This shaft turns one rotor of a cap shredder. Two rotors in each machine use it, ten shafts a year.

Datum is the middle of the rotor: a stack of cutters and spacers 94.3 mm long, with hexagon bores 24.2 mm across flats and 1 mm corner radii. Loose sleeves of 20 mm bore press on both ends of the stack. Outside them sit bearings of 20 mm bore, whose inner rings span 68.7 to 99.7 mm from datum on each side, with their balls 81.4 mm out.

One end carries a 28 mm long sprocket with two opposite keyways for 6 x 6 x 32 keys. On one rotor its hub spans 108 to 136 mm, on the other 100 to 128 mm. The chain runs at most 132.5 mm out.

Torque is 110 N m, 165 N m at peak, in both directions. Peak chain pull is 3.3 kN.

A hexagon drives every cutter without keys, so I start from 24 mm hexagon bar. Its corners measure 27.7 mm, but the bores' rounded corners leave only 27.6 mm; turning them to 27 mm clears them. The hexagon is 94.0 mm long, 0.3 mm shorter than the stack, so the sleeves clamp the cutters and not the shaft.

The journals are ground to 19.98 mm. The chain pulls up to 51.1 mm outside the bearing's balls: 169 N m, or 215 MPa in bending, with 105 MPa of torsion. That calls for 42CrMo4.

One key would bear 11 kN at the rated torque. Two opposite keyways, 3.5 mm deep, halve that to about 96 MPa in the hub. Centred 118 mm out, they engage either sprocket position over 23 mm of straight key, so one shaft serves both rotors.

CAD program (OpenSCAD, mm):

```openscad
// Cutter shaft.

$fn = 96;

BLADE_T = 4.3;
SPACER_T = 4.7;
BLADES = 11;
ROTOR_L = BLADES * BLADE_T + (BLADES - 1) * SPACER_T;
HEXAGON = 24;
JOURNAL = 20;
SLIDE_FIT = 0.02;
SHAFT_CHAMFER = 1;
HEX_CORNERS = 27;  // the bar's corners are turned off to clear the round corners of the cutters' and spacers' bores
BARE_END = 129;
KEYED_END = 136.5;
KEY = 6;
KEY_L = 32;
KEY_DEPTH = 3.5;
SPROCKET_KEY_AT = 118;
HEX_L = ROTOR_L - 0.3;
eps = 0.01;

// Revolves the half section (radius, z) about Z.
module turned(points) {
    rotate_extrude()
        polygon(points);
}

module slot(length, width) {
    hull()
        for (side = [-1, 1])
            translate([side * (length - width) / 2, 0])
                circle(d = width);
}

// A closed keyway on the +X (1) or the -X (-1) side of a shaft.
module keyway(z, radius, width, length, depth, side = 1) {
    translate([side * (radius - depth), 0, z])
        rotate([0, side * 90, 0])
            linear_extrude(depth + eps)
                slot(length, width);
}

module shaft() {
    r = (JOURNAL - SLIDE_FIT) / 2;
    edge = SHAFT_CHAMFER;

    difference() {
        union() {
            turned([
                [0, -BARE_END],
                [r - edge, -BARE_END],
                [r, -BARE_END + edge],
                [r, KEYED_END - edge],
                [r - edge, KEYED_END],
                [0, KEYED_END]
            ]);
            linear_extrude(HEX_L, center = true)
                intersection() {
                    circle(r = HEXAGON / 2 / cos(30), $fn = 6);
                    circle(d = HEX_CORNERS);
                }
        }
        for (side = [-1, 1])
            keyway(SPROCKET_KEY_AT, JOURNAL / 2, KEY, KEY_L, KEY_DEPTH, side);
    }
}

shaft();
```
